This arm carries one end of a sweeper's roller broom, and its motor, on a pivot shaft. Positions are (back, up) in mm from the shaft's axis.

The shaft's end has M8 threads at (±9, 0) and 6 mm dowels at (0, ±11). At (210, -20) sits a bearing housing with a 41 mm passage and four M6 screws, diagonally on a 72 mm circle. The motor at (-101, 0) has a 50 mm spigot and four M6 threads, diagonally on a 130 mm circle; it must slide 11 mm each way to tension the belt. A lifting boss with a 12 mm spigot joins at (0, 125), and two M6 guard posts at (50, -2) and (105, -8). The belt pulls with 400 N, 34 mm outside the arm's outer face; the lift pushes with 600 N, 49 mm outside it. Expect grit and spray. 300 a year.

All the interfaces lie in one plane, so the arm is a single flat plate of 8 mm S235, laser cut. That thickness gives the M6 threads for the housing and guard posts more than one diameter of engagement, without nuts behind.

The motor's spigot and four screws sit in slots 22 mm longer than they are wide, which gives the 11 mm of travel each way. Through the motor's axis about 66 mm of section is left, and the belt bends it by 400 × 38 / 704 = 22 MPa.

Dowel holes of 6.1 mm locate the arm on the shaft, and 9 mm holes clear the M8 screws. The dowel holes are cut small and drilled out to size, as the laser can't be relied on for their 0.1 mm of play in 8 mm plate. The 12.2 mm hole takes the boss's spigot for welding.

The outline is 116 mm high at the motor and ends in a rounded head about the bearing. The lift bends its horn by about 600 × 53 / 533 = 60 MPa.

The part in CadQuery (millimetres):

```python
"""Drive arm. y runs back from the sweeper's nose and z up from the ground, so the shaft's axis is at BROOM_PIVOT; x = 0 is the arm's inner face. The motor's slots tension the belt. The motor balances part of the roller, which lies on the ground with about 55 N."""

import math
import cadquery as cq

THICK = 8
BALL_SHOULDER = 41
BROOM = (925, 140)
BROOM_PIVOT = (715, 160)
BROOM_MOTOR = (614, 160)
BROOM_PIN = (715, 285)
MOTOR_TRAVEL = 11
CROSS_BOLTS = 18
MOTOR_BOLTS = 130
HOUSING_BOLTS = 72
CROSS_DOWELS = 22
DOWEL_HOLE = 6.1
GUARD_POSTS = [(765, 158), (820, 152)]


def polar(r, angle, centre=(0, 0)):
    return (centre[0] + r * math.cos(math.radians(angle)), centre[1] + r * math.sin(math.radians(angle)))


def circle_of(d, count, start=45, centre=(0, 0)):
    return [polar(d / 2, start + k * 360 / count, centre) for k in range(count)]


(y, z), (u, v) = BROOM_MOTOR, BROOM_PIN

# corners (y, z, radius)
corners = [
    (y - 69, z - 58, 14),
    (BROOM[0] + 48, BROOM[1] - 48, 44),
    (BROOM[0] + 48, BROOM[1] + 44, 44),
    (u + 55, z + 40, 30),
    (u + 14, v + 20, 16),
    (u - 17, v + 20, 16),
    (u - 30, z + 58, 12),
    (y - 69, z + 58, 14),
]

arm = cq.Workplane("YZ").polyline([c[:2] for c in corners]).close().extrude(THICK)
for cy, cz, radius in corners:
    arm = arm.edges("|X").edges(cq.selectors.NearestToPointSelector((THICK / 2, cy, cz))).fillet(radius)

for d, at in (
    (9, circle_of(CROSS_BOLTS, 2, 0, BROOM_PIVOT)),
    (DOWEL_HOLE, circle_of(CROSS_DOWELS, 2, 90, BROOM_PIVOT)),
    (BALL_SHOULDER, [BROOM]),
    (6, circle_of(HOUSING_BOLTS, 4, 45, BROOM)),
    (6, GUARD_POSTS),
    (12.2, [BROOM_PIN]),
):
    arm = arm.cut(cq.Workplane("YZ").pushPoints(at).circle(d / 2).extrude(THICK))

for width, at in ((50.4, [BROOM_MOTOR]), (6.6, circle_of(MOTOR_BOLTS, 4, 45, BROOM_MOTOR))):
    arm = arm.cut(cq.Workplane("YZ").pushPoints(at).slot2D(width + 2 * MOTOR_TRAVEL, width).extrude(THICK))

result = arm
```
